An inspection camera rolls endlessly about a fixed neck. A rotary seal sits in the end of its turning barrel, and gas inside tries to push the seal out. Design what keeps it in.

- Barrel: aluminium, 58 mm outside, its end face flat with a 1 mm edge radius. The seal's bore is 46 mm.
- Seal: 40 x 46 x 6 mm, flush with that face.
- Neck: 39.96 mm, standing still. It must not be touched.
- Gas: 1 bar at most, on the ring between 40 and 46 mm.
- Room: a valve on the neck comes within 3.7 mm of the barrel's face, and our part turns past it. The clamp that holds the neck starts 12.5 mm from that face; the camera can be taken out of it.
- The seal must be replaceable.
- Surroundings: sewage and grit.

We need 60 a year.

The gas pushes with 0.1 x 405 = 41 N, about 10 N for each of four M2 screws. A flat ring is enough.

Its bore is 40.8 mm. That leaves 0.4 mm all round the fixed neck and still covers 2.6 of the seal's 3 mm of width. Outside it is 56 mm, where the barrel's edge radius begins.

The screws must fit between the seal's bore and the barrel's outside. On a circle of 50.8 mm their threads leave 1.4 mm of wall to the bore, and their 4.5 mm heads end 0.4 mm inside the ring's edge.

Countersunk heads keep the turning face clear of the valve. The countersinks are 1.2 mm deep, so 2 mm of thickness leaves 0.8 mm under them and 1.7 mm of air to the valve.

The ring is laser-cut from aluminium sheet, then drilled and countersunk in a jig, and anodised against the sewage. To change the seal, the camera is taken out of its clamp, then the valve out of the neck, which lets off the gas. With the four screws out too, the seal can be drawn off along the neck.

The part in build123d (millimetres):

```python
"""Seal retainer. Its outer, countersunk face is on z = 0; the barrel's face is at z = 2."""

from collections import namedtuple
from math import acos, cos, radians, sin, tan
from build123d import *

SEAL_RETAINER = (56, 40.8, 2)
SEAL_SCREW_PCD = 50.8
CLEARANCE = {1.6: 1.8, 2: 2.2, 3: 3.4, 4: 4.5, 5: 5.5, 6: 6.6}
Z = Vector(0, 0, 1)
CUT = Mode.SUBTRACT
Via = namedtuple("Via", "u v")


def outline(corners, axis="z", at=0):
    """A face square to an axis, through corners (u, v). A third number rounds a corner, or chamfers it if negative; an arc passes through a Via."""
    point = {"x": lambda c: Vector(at, c[0], c[1]), "y": lambda c: Vector(c[0], at, c[1]), "z": lambda c: Vector(c[0], c[1], at)}[axis]
    path = []
    for before, corner, after in zip(corners[-1:] + corners[:-1], corners, corners[1:] + corners[:1]):
        here = point(corner)
        if len(corner) == 2:
            path.append((here, isinstance(corner, Via)))
            continue
        back, on, size = (point(before) - here).normalized(), (point(after) - here).normalized(), corner[2]
        half = acos(back.dot(on)) / 2
        leg = size / tan(half) if size > 0 else -size
        crown = [(here + (back + on).normalized() * (size / sin(half) - size), True)] if size > 0 else []
        path += [(here + back * leg, False), *crown, (here + on * leg, False)]
    edges = []
    for (a, a_via), (b, b_via), (c, _) in zip(path, path[1:] + path[:1], path[2:] + path[:2]):
        if not a_via and (a - b).length > 1e-6:
            edges.append(Edge.make_three_point_arc(a, b, c) if b_via else Edge.make_line(a, b))
    return Face(Wire(edges))


def spin(corners, mode=Mode.ADD):
    """Revolves a half section (radius, z) about z."""
    revolve(outline(corners, "y"), Axis.Z, mode=mode)


def box(u0, u1, v0, v1, radius=0):
    return [(u, v, radius) if radius else (u, v) for u, v in ((u0, v0), (u1, v0), (u1, v1), (u0, v1))]


def ring(count, radius, start=0):
    return [(radius * cos(radians(start + 360 * k / count)), radius * sin(radians(start + 360 * k / count))) for k in range(count)]


def hole(at, along, *steps, point=False, lead=0):
    """A hole of steps (diameter, depth), with a drill's point and a lead-in chamfer if asked."""
    corners, top = [(0, 0)], 0
    for d, depth in steps:
        corners += [(d / 2 + lead, 0), (d / 2, lead)] if lead and not top else [(d / 2, top)]
        corners.append((d / 2, depth))
        top = depth
    corners.append((0, top + point * steps[-1][0] / 2 * tan(radians(20))))
    revolve(facing(at, along) * outline(corners, "y"), Axis(at, along), mode=CUT)


def countersunk(at, along, size, depth):
    """A clearance hole for an ISO 10642 screw."""
    hole(at, along, (CLEARANCE[size], depth), lead=(2.24 * size - CLEARANCE[size]) / 2 + 0.05)


def facing(at, way):
    return Location(Plane(at, z_dir=way))


SEAL_SCREWS = ring(4, SEAL_SCREW_PCD / 2, 45)

with BuildPart() as retainer:
    outside, bore, thick = SEAL_RETAINER
    spin(box(bore / 2, outside / 2, 0, thick))
    for x, y in SEAL_SCREWS:
        countersunk((x, y, 0), Z, 2, thick)

result = retainer.part
```
